Part of a ceiling cable outlet for an X-ray stand. It closes one end of the outlet's underside and carries the pipe that grips the cable hose.

- Datum: centre of the steel box above, 320 (x) by 200 (y) outside, wall 4.
- Pipe below: 100 outside, 92 inside, centred at x = 105, y = 0. Hose-wide bundles with their plugs pass through it.
- Connector flanges above reach to x = 34. Everything up to there must be open from below once a separate lid is off.
- Heads of the ceiling screws, 16 across, lie at x = 140, y = ±120, and are tightened from below.
- Load: about 200 N of hose, hanging from the pipe.
- 200 a year, indoors, painted surroundings.

This is a flat plate with one hole, so it is cut from S235 plate, which welds to box and pipe.

It starts at x = 44, 10 beyond the connector flanges, and leaves the rest of the underside to the lid. At the other three sides it reaches 5 past the box, to x = 165 and y = ±105. That ledge takes the weld to the box, and still leaves 7 to the heads of the ceiling screws.

The hole is 90, just inside the pipe's 92 bore, so the pipe's whole end bears on the plate. Round the pipe at least 10 of plate remains for its weld. The thickness of 10 is far more than 200 N asks; it keeps the plate flat while both neighbours are welded on. The corners have a radius of 6.

Both rims of the hole are rounded, because the cables are pulled through it and bend over the upper one into the pipe, where a sharp rim can cut their insulation. The upper rim has a radius of 3, and ends 3 short of the box's wall. The lower one has a radius of 1, which ends at the pipe's 92 bore and so leaves its seat whole. Both are milled after the plate is cut.

CAD program (FreeCAD, mm):

```python
"""Outlet floor."""

import FreeCAD as App
import Part
from FreeCAD import Vector

OUTLET_BORE = 90
OUTLET_T = 10
OUTLET_BOX = (320, 200, 4)
OUTLET_OFF = 105
OUTLET_SEAM = 44
OUTLET_LAP = 5
OUTLET_RIMS = (1, 3)  # radii of the hole's lower and upper rim; the cables bend over the upper one

length, width = (size / 2 + OUTLET_LAP for size in OUTLET_BOX[:2])
floor = Part.makeBox(length - OUTLET_SEAM, 2 * width, OUTLET_T, Vector(OUTLET_SEAM, -width, 0))
floor = floor.makeFillet(6, [e for e in floor.Edges if e.BoundBox.ZLength > OUTLET_T / 2])
floor = floor.cut(Part.makeCylinder(OUTLET_BORE / 2, OUTLET_T + 2, Vector(OUTLET_OFF, 0, -1)))
for z, radius in zip((0, OUTLET_T), OUTLET_RIMS):
    rim = [e for e in floor.Edges
           if isinstance(e.Curve, Part.Circle)
           and abs(e.Curve.Radius - OUTLET_BORE / 2) < 1e-4
           and abs(e.CenterOfMass.z - z) < 1e-4]
    floor = floor.makeFillet(radius, rim)

result = floor
Part.show(result)
```
